A drone's wing slides onto a tube that sticks out of the fuselage. The innermost rib locates the wing on that tube and holds the ends of its spars.

Datum: a line square to the rib, 179 mm behind the wing's leading edge here, and the chord plane; x forward, z up, in mm.

- The rib stands at the very root, where the chord runs from x = 179 to −220. Its edge must stay 3.1 mm inside the outer surface, for skin and elastic glue.
- Sleeve of the wing tube: 30 mm outside, at (12.4, 8.3), 1.7° off square. It pushes up or down with up to 1.5 kN in a hard landing. A 3 mm metal plate on the outboard face rings the sleeve and shares this load.
- Dowel against twist: 10 mm, at (125, 1.8).
- Rubber bush of the electric plug: 18 mm, at (−50, 1.8).
- Two 6 mm spars end here, centred on x = 38 and −13, with tenons 20 mm high, centred on z = 3.
- Two light 4 mm spars are glued end-on to the outboard face, at x = −66 and −126, and need solid wood there.
- Wings must interchange.
- 400 a year.

Wings interchange only if sleeve, dowel and plug sit in the same places every time. A jig places all three while they are bonded. One laser cut in 12 mm plywood makes their holes, 0.5 mm oversize, so that the jig and not the cut sets the places. That play also takes the 1.7° tilt, which shifts the sleeve by 0.36 mm through the thickness.

The thickness gives the sleeve 30 × 12 = 360 mm² to bear on, or 4.2 MPa at 1.5 kN. Only about 2 mm of wood remains above the hole, so the metal plate is needed there.

The spars enter mortises 8.5 mm wide and 20.2 mm high. That leaves 1.25 mm on each side of a tenon, which must be filled with thickened epoxy. About 6 mm of wood remains between each mortise and the sleeve's hole.

Two slots, 52 × 24 and 40 × 12 mm, save weight away from the loaded holes. The rib ends 32 mm ahead of the trailing edge, where it would become too thin.

The part in FreeCAD (millimetres):

```python
"""Root rib, drawn flat: x forward, y up (the brief's z), and z through the thickness from the middle plane."""

import math

import FreeCAD as App
import Part
from FreeCAD import Vector

BED = 1.1  # of elastic polyurethane, wherever wood or carbon runs along a skin: ABS grows 3 mm a metre more than they do in the sun
HEAVY_PLY = 12
TAB_PLAY = 0.1  # each side of a tab or in a slot
WING_UPPER = ((0, 0), (0.008, 1.2), (0.03, 2.5), (0.08, 4.1), (0.15, 5.5), (0.24, 6.6), (0.35, 7.1), (0.47, 6.8), (0.6, 5.7), (0.72, 4.144))
WING_LOWER = ((0, 0), (0.008, 1.1), (0.03, 2.2), (0.08, 3.6), (0.15, 4.7), (0.24, 5.4), (0.34, 5.55), (0.44, 5.152))
WING_SPAN, WING_NOSE, WING_TAIL, WING_WALL = 1060, (180, 61), (-221, -150), 2
EDGE = 1  # half the thickness of a trailing edge
WING_ROOT, DIHEDRAL, INCIDENCE = (-625, 158, -27), 1.7, 2.5
ROOT_RIB = (0, HEAVY_PLY)
SPAR_X, TENON_Z, TENON_H, MORTISE_W = (38, -13), 3, 20, 8.5  # a spar on each side of the sleeve
RIB_TAIL = 32
JOINER_X = -613
JOINER_Z = -18
SLEEVE_D = 30
DOWEL_X = 125
DOWEL_D = 10
PLUG_X = -50
PLUG_BUSH_D = 18
X, Y, Z = Vector(1, 0, 0), Vector(0, 1, 0), Vector(0, 0, 1)


def curve(points, start, end):
    """A cubic spline through points one unit of parameter apart, with its directions at both ends."""
    last = len(points) - 1
    first_way = start * ((points[1] - points[0]).Length / start.Length)
    last_way = end * ((points[-1] - points[-2]).Length / end.Length)

    # Tangents at the inner points, for a continuous curvature
    factors, terms = [0], [first_way]
    for i in range(1, last):
        k = 1 / (4 - factors[-1])
        terms.append(((points[i + 1] - points[i - 1]) * 3 - terms[-1]) * k)
        factors.append(k)
    ways = [last_way]
    for i in reversed(range(last)):
        ways = [terms[i] - ways[0] * factors[i], *ways]

    after = [p + w * (1 / 3) for p, w in zip(points, ways)]
    before = [p - w * (1 / 3) for p, w in zip(points, ways)]
    poles = [points[0], after[0], *[after[i] * 2 - before[i + 1] for i in range(1, last)], before[-1], points[-1]]
    spline = Part.BSplineCurve()
    spline.buildFromPolesMultsKnots(poles, [4] + [1] * (last - 1) + [4], [float(i) for i in range(last + 1)], False, 3)
    return spline.toShape()


def edges_at(s):
    """x of the leading and the trailing edge at a station."""
    t = s / WING_SPAN
    return [a + (b - a) * t for a, b in (WING_NOSE, WING_TAIL)]


def aft_slope(table):
    return table[-1][1] / 100 / (1 - table[-1][0])


def foil_points(s, side, inset=0):
    """One side of a section from the leading edge to where it runs straight, and the end of that straight."""
    nose, tail = edges_at(s)
    table, chord = WING_UPPER if side > 0 else WING_LOWER, nose - tail
    slope = aft_slope(table)
    outer = [Vector(nose - f * chord, side * (h * chord / 100 + EDGE * min(1, (f / 0.08) ** 0.5)), 0) for f, h in table]
    normals = [Vector(-1, 0, 0)]
    for a, b, c in zip(outer, outer[1:], outer[2:]):
        along = (b - a).normalize() + (c - b).normalize()
        normals.append(Z.cross(along).normalize() * side)
    normals.append(Vector(slope, -side, 0).normalize())
    drop = inset * math.hypot(1, slope) - EDGE
    end = Vector(tail + drop / slope, 0, 0) if drop > 0 else Vector(tail, -side * drop, 0)
    return [p + n * inset for p, n in zip(outer, normals)], end


def foil_height(s, x, side):
    points, end = foil_points(s, side)
    for a, b in zip(points, [*points[1:], end]):
        if b.x <= x <= a.x:
            return a.y + (b.y - a.y) * (x - a.x) / (b.x - a.x)
    return 0


def foil_edges(s, side, inset, rear):
    """The curve and the straight of one side of a section, as far as rear, and the corner there."""
    points, end = foil_points(s, side, inset)
    a = points[-1]
    corner = a + (end - a) * ((rear - a.x) / (end.x - a.x))
    return curve(points, Y * side, end - a), Part.makeLine(a, corner), corner


def rib_outline(s, inset, rear):
    """The section at the rib's smaller face, cut off square at rear."""
    upper_curve, upper_line, upper_corner = foil_edges(s, 1, inset, rear)
    lower_curve, lower_line, lower_corner = foil_edges(s, -1, inset, rear)
    back = Part.makeLine(upper_corner, lower_corner)
    return Part.Face(Part.Wire([upper_curve, upper_line, back, lower_line, lower_curve]))


def in_rib(rib, at):
    """Where a line across the aircraft through a point meets a wing rib."""
    local = WING_PLACE.inverse()
    p, along = local.multVec(at), local.Rotation.multVec(Y)
    p += along * ((rib[0] + rib[1] / 2 - p.y) / along.y)
    return p.x, p.z


def slot(x, y, length, height):
    """The face of a round-ended slot, by its middle and its overall size."""
    r = height / 2
    d = length / 2 - r
    a, b = Vector(x - d, y - r, 0), Vector(x + d, y - r, 0)
    c, e = Vector(x + d, y + r, 0), Vector(x - d, y + r, 0)
    return Part.Face(Part.Wire([
        Part.makeLine(a, b),
        Part.Arc(b, Vector(x + d + r, y, 0), c).toShape(),
        Part.makeLine(c, e),
        Part.Arc(e, Vector(x - d - r, y, 0), a).toShape(),
    ]))


WING_PLACE = App.Placement(Vector(*WING_ROOT), App.Rotation(X, DIHEDRAL) * App.Rotation(Y, -INCIDENCE))
DOWEL = WING_PLACE.multVec(Vector(DOWEL_X, 0, 2))
WING_PLUG = WING_PLACE.multVec(Vector(PLUG_X, 0, 2))
rib = ROOT_RIB
holes = [
    (*in_rib(rib, Vector(JOINER_X, 0, JOINER_Z)), SLEEVE_D + 0.5),
    (*in_rib(rib, DOWEL), DOWEL_D + 0.5),
    (*in_rib(rib, WING_PLUG), PLUG_BUSH_D + 0.5),
]
windows = [(80, 52, 24), (-96, 40, 12)]

s = rib[0] + rib[1]
thickness = rib[1]
bottom = Vector(0, 0, -thickness / 2)
piece = rib_outline(s, WING_WALL + BED, edges_at(s)[1] + RIB_TAIL).translated(bottom).extrude(Z * thickness)

cutters = []
for x, y, d in holes:
    cutters.append(Part.makeCylinder(d / 2, thickness, Vector(x, y, -thickness / 2)))
for x, length, height in windows:
    middle = (foil_height(s, x, 1) + foil_height(s, x, -1)) / 2
    cutters.append(slot(x, middle, length, height).translated(bottom).extrude(Z * thickness))
height = TENON_H + 2 * TAB_PLAY
for x in SPAR_X:
    corner = Vector(x - MORTISE_W / 2, TENON_Z - height / 2, -thickness / 2)
    cutters.append(Part.makeBox(MORTISE_W, height, thickness, corner))

result = piece.cut(cutters)
Part.show(result)
```
